Please design the anticlockwise propeller (seen from above) for a quiet, slow-turning toy quadcopter.

Datum: top face of the drive sleeve, on the rotor axis, z up. The sleeve is 3.6 mm across, 3.8 mm at its foot, and 12.2 mm long. Its top 3 mm have a flat 1.4 mm from the axis, and a pilot in its end takes a 1.2 x 5 mm screw. A pointed cap hides that screw: its rim, 6.6 mm across, rests at z 2.2, and its bore is 4.44 mm with a bead of 0.12 mm at z 3.1. Users lift it off with a fingernail.

Below, the motor housing reaches z -6.8 from radius 4.8 mm out to 18 mm, and the body z -4.5 beyond radius 61 mm. The next rotor stands 160 mm away.

Each rotor lifts 0.34 N in hover, at about 4,400 rpm, and 0.53 N at 5,500 rpm. Torque is limited to 7 mN m. Blades will hit furniture. 200,000 a year.

Low power and noise call for the largest disc that fits. At 145 mm across, two neighbours keep 15 mm between their tips. I mould it in PP, which bends when a blade hits something.

The two blades are widest near the hub, about 19 mm, and taper toward the tip. Their slope falls from about 23° near the hub to 11° at the tip, because the tip moves faster. Thickness goes from about 0.8 mm near the hub to 0.7 mm at the tip, with a curved section for lift and stiffness. The low trailing edge clears the motor housing by more than 1 mm.

The hub's socket fits the sleeve closely and has a matching flat, so the screw carries no torque. The screw's head sits in a well on 1.1 mm of material.

Above it, a 4.4 mm spigot with a shallow groove takes the cap. A step of 0.55 mm under the cap's rim leaves room for the nail.

The part in CadQuery (millimetres):

```python
"""Propeller B. The brief's datum, the top face of the drive sleeve, lies at z = 77 here."""

import math
import cadquery as cq

DRAFT = 0.7
SMALL_CLEAR = 1.4
SMALL_WELL = 2.7
SLEEVE_D = 3.6
SLEEVE_FLAT = 1.4
SLEEVE_FLAT_Z = 74
HUB_Z = 65.5
HUB_SEAT_Z = (77, 78.1)
HUB_TOP_Z = 79.2
STEM_D, HUB_D, SPIGOT_D, SPIGOT_H = 5.6, 6.6, 4.4, 2.4
NAIL_GAP, NAIL_DEPTH = 0.5, 0.55  # under the cap's rim
CAP_BEAD = 0.12
CAP_BEAD_Z = HUB_TOP_Z + 0.9
BLADE_Y = (-6, 5, 16)
BLADE = [(0, 79.6, 75.2, 69.8, 0.95), (14, 79.7, 75.8, 70.1, 0.8), (41, 79.3, 76.3, 71.3, 0.72), (74, 78.2, 76.4, 73.2, 0.7)]  # radius, heights at BLADE_Y, thickness
BLADE_PLAN = [(1.5, -2.6), (8, -4.8), (70.5, -3.4), (72.3, -1.8), (72, 6.2), (14.3, 14.2), (4.5, 3.4), (1.5, 2.6)]


def slope(degrees):
    return math.tan(math.radians(degrees))


def turned(profile):
    """A solid of revolution about an upright axis, from (r, z) corners."""
    return cq.Workplane("XZ").polyline(profile).close().revolve(360, (0, 0, 0), (0, 1, 0))


def bead(r):
    """The ring in the cap and its groove in the hub's spigot, from below upward."""
    return [(r, CAP_BEAD_Z - 0.4), (r - CAP_BEAD, CAP_BEAD_Z - 0.1), (r - CAP_BEAD, CAP_BEAD_Z + 0.1), (r, CAP_BEAD_Z + 0.3)]


def blade_sheet():
    """The twisted sheet from which a blade is cut."""
    wires = []
    for r, *heights, thick in BLADE:
        top = [cq.Vector(r, y, z + thick / 2) for y, z in zip(BLADE_Y, heights)]
        under = [cq.Vector(r, y, z - thick / 2) for y, z in zip(BLADE_Y, heights)]
        wires.append(cq.Wire.assembleEdges([
            cq.Edge.makeThreePointArc(*top),
            cq.Edge.makeLine(top[2], under[2]),
            cq.Edge.makeThreePointArc(*under[::-1]),
            cq.Edge.makeLine(under[0], top[0]),
        ]))
    return cq.Workplane(obj=cq.Solid.makeLoft(wires))


def make_propeller_a():
    """Turns clockwise, seen from above."""
    r = SLEEVE_D / 2 + 0.05
    spigot_z = HUB_TOP_Z + SPIGOT_H
    blade = (
        cq.Workplane("XY", origin=(0, 0, HUB_Z))
        .polyline(BLADE_PLAN).close()
        .extrude(20)
        .edges("|Z").filter(lambda e: e.Center().x > 4)
        .fillet(1)
        .intersect(blade_sheet())
    )
    hub = turned([
        (0, HUB_Z), (STEM_D / 2, HUB_Z), (STEM_D / 2 + 0.1, 74.6), (HUB_D / 2, 75.8),
        (HUB_D / 2, HUB_TOP_Z - NAIL_GAP), (HUB_D / 2 - NAIL_DEPTH, HUB_TOP_Z - NAIL_GAP), (HUB_D / 2 - NAIL_DEPTH, HUB_TOP_Z),
        (SPIGOT_D / 2, HUB_TOP_Z), *bead(SPIGOT_D / 2),
        (SPIGOT_D / 2, spigot_z - 0.3), (SPIGOT_D / 2 - 0.2, spigot_z), (0, spigot_z),
    ])

    # socket with a driving flat
    flat_x, flat_z, flat_top = SLEEVE_FLAT + 0.08, SLEEVE_FLAT_Z + 0.3, HUB_SEAT_Z[0] + 0.1
    flat = (
        cq.Workplane("XZ")
        .polyline([(flat_x, flat_z), (4, flat_z), (4, flat_top), (flat_x - (flat_top - flat_z) * slope(DRAFT), flat_top)])
        .close()
        .extrude(3, both=True)
    )
    socket = turned([
        (0, HUB_Z), (r + 0.3, HUB_Z), (r + 0.1, HUB_Z + 0.3), (r, HUB_SEAT_Z[0]), (0, HUB_SEAT_Z[0]),
    ]).cut(flat)

    # screw well and its clearance hole
    well_r = (SMALL_WELL - 0.1) / 2
    clear_r = (SMALL_CLEAR - 0.1) / 2
    well = turned([
        (0, spigot_z), (well_r + (spigot_z - HUB_SEAT_Z[1]) * slope(DRAFT), spigot_z), (well_r, HUB_SEAT_Z[1]),
        (clear_r + 0.05, HUB_SEAT_Z[1]), (clear_r, HUB_SEAT_Z[1] - 0.05), (clear_r, HUB_SEAT_Z[0]), (0, HUB_SEAT_Z[0]),
    ])

    return (
        hub.union(blade)
        .union(blade.rotate((0, 0, 0), (0, 0, 1), 180))
        .cut(socket)
        .cut(well)
    )


def make_propeller_b():
    return make_propeller_a().mirror("XZ")


result = make_propeller_b()
```
